- Job: the terminal of a children's circuit block. It grips one or two solid copper wires of 0.6 mm, pushed in from above by hand and pulled out again, through years of lessons.
- Each wire must be held whether or not the other is there, with about 1 N on each side.
- Datum: the board's top face, at the middle of the terminal.
- The board is 1.6 mm thick, with two soldered holes of 1.3 mm at y = ±3.35.
- Wires arrive through guide holes at y = ±1.2 in a cover whose underside is 9.5 mm up. The holes are 1.1 mm across, so a wire may arrive up to 0.25 mm off centre.
- The nearest terminal is 6 mm away along x.
- Current: up to 0.5 A at 5 V, and 1.1 A for an instant when a servo starts; indoors.
- Quantity: 330,000 a year.

At 330,000 a year, a clip stamped and formed from strip is the natural choice. Phosphor bronze is springy, carries the current and takes a tin coat for soldering.

Two leaves rise from a narrow flat, lean together to a 0.1 mm throat and flare to a mouth about 1.5 mm wide, which catches a wire that arrives off centre. A 0.4 mm slit divides each 4.4 mm leaf into two 2 mm fingers, so each wire has its own pair.

A wire moves each finger 0.25 mm. Over 6.8 mm, a 2 x 0.3 mm finger has a stiffness of about 4.7 N/mm and presses with 1.2 N. The stress at its root is 1.2 x 6.8 / 0.03 = 270 MPa, well within spring-hard bronze.

The clip is 8.5 mm high and clears the cover by 0.9 mm. Two 0.8 mm tails enter the board. They bend along the strip's grain, so their inside radius is 0.9 mm against 0.6 mm at the leaves. With that radius the bends meet the rims of the 1.3 mm holes before the flat meets the board. The clip therefore rests on the rims, about 0.2 mm higher than the model shows it, which the clearance above allows for.

The model, in build123d:

```python
"""Contact clip. Two sprung leaves, each slit into two fingers, and two solder tails; it stands on z = 0.
The throat is 0.1 wide, so a 0.6 wire spreads its pair of fingers, and each presses on it with about 1 N."""

from build123d import *

CLIP_T, CLIP_R, CLIP_W, CLIP_FLAT = 0.3, 0.6, 4.4, 1
CLIP_BEND, CLIP_LEAF, CLIP_FLARE, CLIP_LIP = 100, 5.9, 40, 1.2
CLIP_SLIT, CLIP_SLIT_FROM = 0.4, 1  # the slit begins this far up the leaf
TAIL_W = 0.8
TAIL_LEG = 1.9
TAIL_ROOT, TAIL_R = 2.3, 0.9  # the tails bend along the strip's grain, so more gently


def level(start, end):
    """The sketch plane at height start that looks toward height end, and the sign of its y."""
    way = 1 if end > start else -1
    return Plane((0, 0, start), x_dir=(1, 0, 0), z_dir=(0, 0, way)), way


def pad(size, start, end, radius=0, taper=0, at=((0, 0),), mode=Mode.ADD):
    """Rectangles at height start, extruded to height end, narrowing by taper."""
    plane, way = level(start, end)
    with BuildSketch(plane) as outline:
        with Locations(*[(x, way * y) for x, y in at]):
            if radius:
                RectangleRounded(*size, radius)
            else:
                Rectangle(*size)
    return extrude(outline.sketch, abs(end - start), taper=taper, mode=mode)


mid = CLIP_R + CLIP_T / 2
slit_z = CLIP_R + CLIP_T + CLIP_SLIT_FROM
with BuildPart() as clip:
    with BuildSketch(Plane.XZ):
        with BuildLine():
            flat = Line((0, CLIP_T / 2), (CLIP_FLAT / 2, CLIP_T / 2))
            knee = JernArc(flat @ 1, flat % 1, mid, CLIP_BEND)
            leaf = PolarLine(knee @ 1, CLIP_LEAF, CLIP_BEND)
            throat = JernArc(leaf @ 1, leaf % 1, mid, -CLIP_FLARE)
            PolarLine(throat @ 1, CLIP_LIP, CLIP_BEND - CLIP_FLARE)
        trace(line_width=CLIP_T)
        mirror(about=Plane.YZ)
    extrude(amount=CLIP_W / 2, both=True)
    pad((CLIP_W, CLIP_SLIT), slit_z, 2 * CLIP_LEAF, mode=Mode.SUBTRACT)
    with BuildSketch(Plane.YZ):
        with BuildLine():
            flat = Line((0, CLIP_T / 2), (TAIL_ROOT, CLIP_T / 2))
            knee = JernArc(flat @ 1, flat % 1, TAIL_R + CLIP_T / 2, -90)
            PolarLine(knee @ 1, TAIL_LEG, -90)
        trace(line_width=CLIP_T)
        mirror(about=Plane.YZ)
    extrude(amount=TAIL_W / 2, both=True)

result = clip.part
```
